Between a robot's elbow housing and its upper arm sits the part that carries the elbow's reducer and closes the housing's side. Take the joint's axis as origin, x rearward, z up, in mm. The housing's flat face has M5 threads at (-18, ±50), (47, 48), (104, 46), (136, 22), (141, -32), (108, -59) and (50, -55), and 5 mm dowels at (22, 50) and (143, -8). The reducer has a 73 mm body and a flange of 90 x 8 mm, seated 6 mm outside that face by twelve M3 screws on an 82 mm circle; its peak torque is 107 N m. Stop ribs on the arm sweep past 24 mm outside the face, and must meet an 8 mm pin at (-61, 29). Fitters want to see the belt inside, which runs back to a pulley at (91, -13). Oil mist, 1,500 a year.

All its hollows open to one side or the other, so a plain two-part gravity die makes it in A356, with the seats milled afterwards.

The case is 19 mm thick, which leaves 5 mm to the passing ribs. The reducer's flange lies in a 91 mm recess 13 mm deep, so its screw heads stay below the outer face. The M3 threads run through the 6 mm wall behind it. At 2.5 kN each, twelve screws hold 12 x 2.5 x 0.15 x 41 = 184 N m by friction, above the peak.

One dowel has a round hole and the other a slot, so small errors in their distance don't jam it. Over the belt's far end a pocket thins the case to 8 mm, and two M8 plugs there serve as sight holes. The stop pin is driven into a reamed hole through 15 mm of metal.

CAD program (CadQuery, mm):

```python
"""Gear case. y runs along the joint's axis: the housing's face lies at y = -58, and the arm beyond it, toward -y."""

import math
import cadquery as cq

POCKET_DRAFT = 2  # cast walls lean away from their parting
STOCK = 2  # on machined faces of castings
LEAD_IN = 0.5
PLAY = 0.04  # half of it widens the dowel's slot
DOWEL, DOWEL_DEPTH, DOWEL_FLOAT = 5, 7, 1.5  # its hole in the piece that is put on; its travel in a slot
PIN_PRESS = 0.02  # off the reamed hole of an m6 pin that only its fit keeps in an aluminium casting
CLEARANCE = {5: 5.5}
COUNTERBORE = {5: 9.5}


def outline(corners, y, inset=0.0):
    """The wire of a band that is laid anticlockwise round circles (x, z, r)."""
    normals, arcs = [], []
    for a, b in zip(corners, corners[1:] + corners[:1]):
        normals.append(math.atan2(b[1] - a[1], b[0] - a[0]) - math.acos((a[2] - b[2]) / math.dist(a[:2], b[:2])))
    for (u, v, r), start, end in zip(corners, normals[-1:] + normals, normals):
        turn, radius = (end - start) % math.tau, r - inset
        arcs.append([(u + radius * math.cos(start + turn * k), v + radius * math.sin(start + turn * k)) for k in (0, 0.5, 1)])
    path = cq.Workplane("XZ", origin=(0, y, 0)).moveTo(*arcs[0][0]).threePointArc(*arcs[0][1:])
    for start, middle, end in arcs[1:]:
        path = path.lineTo(*start).threePointArc(middle, end)
    return path.close().val()


def drafted(corners, low, parting, inset, radius, draft):
    """A body along y that narrows away from the parting, with a rounded rim at its low end."""
    narrow = inset + (parting - low) * math.tan(math.radians(draft))
    body = cq.Solid.makeLoft([outline(corners, low, narrow), outline(corners, parting, inset)], True)
    return cq.Workplane(obj=body).faces("<Y").edges().fillet(radius)


REDUCER_OD, REDUCER_BODY, REDUCER_PCD = 90, 73, 82
FLANGE_SCREWS = 12

J3_SEAT, J3_MOTOR_ANGLE = -64, -8
J3_BUMPER = (-61, 29)  # on the elbow
J3_BUMPER_PIN = 8
ELBOW_LEFT = -58
GEAR_CASE_FACE = -77
ELBOW_LOW = [(0, 0, 53), (-16, -47, 12), (75, -48, 20), (112, -42, 26), (129, -18, 24), (124, 14, 22), (98, 36, 20), (-16, 47, 12)]
GEAR_CASE_SCREWS = [(-18, 50), (47, 48), (104, 46), (136, 22), (141, -32), (108, -59), (50, -55), (-18, -50)]
GEAR_CASE_DOWELS = [(22, 50), (143, -8)]
GEAR_CASE_PLUGS = [(62, 31), (124, -19)]  # sight holes for the dry belt; the reducers are sealed and greased for life
GEAR_CASE_POCKET = [(62, -36, 10), (120, -38, 10), (125, -12, 10), (116, 26, 10), (62, 31, 10)]


def gear_case_blank():
    rim = ELBOW_LEFT + STOCK
    bumper = drafted([(*J3_BUMPER, 10), (-36, 20, 16)], GEAR_CASE_FACE + 2, rim, 0, 2, POCKET_DRAFT)
    pocket = drafted(GEAR_CASE_POCKET, GEAR_CASE_FACE + 8, rim + 1, 0, 3, 3)
    return (
        drafted(ELBOW_LOW, GEAR_CASE_FACE, rim, 0.5, 3, POCKET_DRAFT)
        .union(bumper)
        # the two inner corners between the bumper's boss and the wall
        .edges(cq.selectors.BoxSelector((-55, -70, 5), (-35, -60, 40)))
        .fillet(6)
        .cut(pocket)
    )


outer_face = cq.Workplane("XZ", origin=(0, GEAR_CASE_FACE, 0))
seat_face = cq.Workplane("XZ", origin=(0, J3_SEAT, 0))
joint_face = cq.Workplane("XZ", origin=(0, ELBOW_LEFT, 0))

# the reducer's seat and bore
seat_r, bore_r = (REDUCER_OD + 1) / 2, REDUCER_BODY / 2
reducer_seat = (
    cq.Workplane("XY")
    .polyline([
        (0, GEAR_CASE_FACE - 2 * STOCK),
        (seat_r, GEAR_CASE_FACE - 2 * STOCK),
        (seat_r, J3_SEAT),
        (bore_r + LEAD_IN, J3_SEAT),
        (bore_r, J3_SEAT + LEAD_IN),
        (bore_r, ELBOW_LEFT + 0.5),
        (0, ELBOW_LEFT + 0.5),
    ])
    .close()
    .revolve(360, (0, 0, 0), (0, 1, 0))
)

case = gear_case_blank().cut(joint_face.rect(500, 500).extrude(-10)).cut(reducer_seat)

# screws, plugs and bumper
case = (
    case.copyWorkplane(outer_face)
    .pushPoints(GEAR_CASE_SCREWS)
    .cboreHole(CLEARANCE[5], COUNTERBORE[5], 6.5)
    .pushPoints(GEAR_CASE_PLUGS)
    .cboreHole(8, 14, 2)
    .pushPoints([J3_BUMPER])
    .cboreHole(J3_BUMPER_PIN - PIN_PRESS, 24, 4)
)

# the reducer's flange screws
case = (
    case.copyWorkplane(seat_face)
    .polarArray(REDUCER_PCD / 2, J3_MOTOR_ANGLE + 15, 360, FLANGE_SCREWS)
    .hole(3)
)

# a dowel places the case; a slot that points at it only clocks the case
(x, z), (slot_x, slot_z) = GEAR_CASE_DOWELS
slot_width = DOWEL + PLAY / 2
slot_angle = math.degrees(math.atan2(z - slot_z, x - slot_x))
case = (
    case.copyWorkplane(joint_face)
    .pushPoints([(x, z)])
    .circle(DOWEL / 2)
    .cutBlind(DOWEL_DEPTH)
    .pushPoints([(slot_x, slot_z)])
    .slot2D(DOWEL_FLOAT + slot_width, slot_width, slot_angle)
    .cutBlind(DOWEL_DEPTH)
)

result = case
```
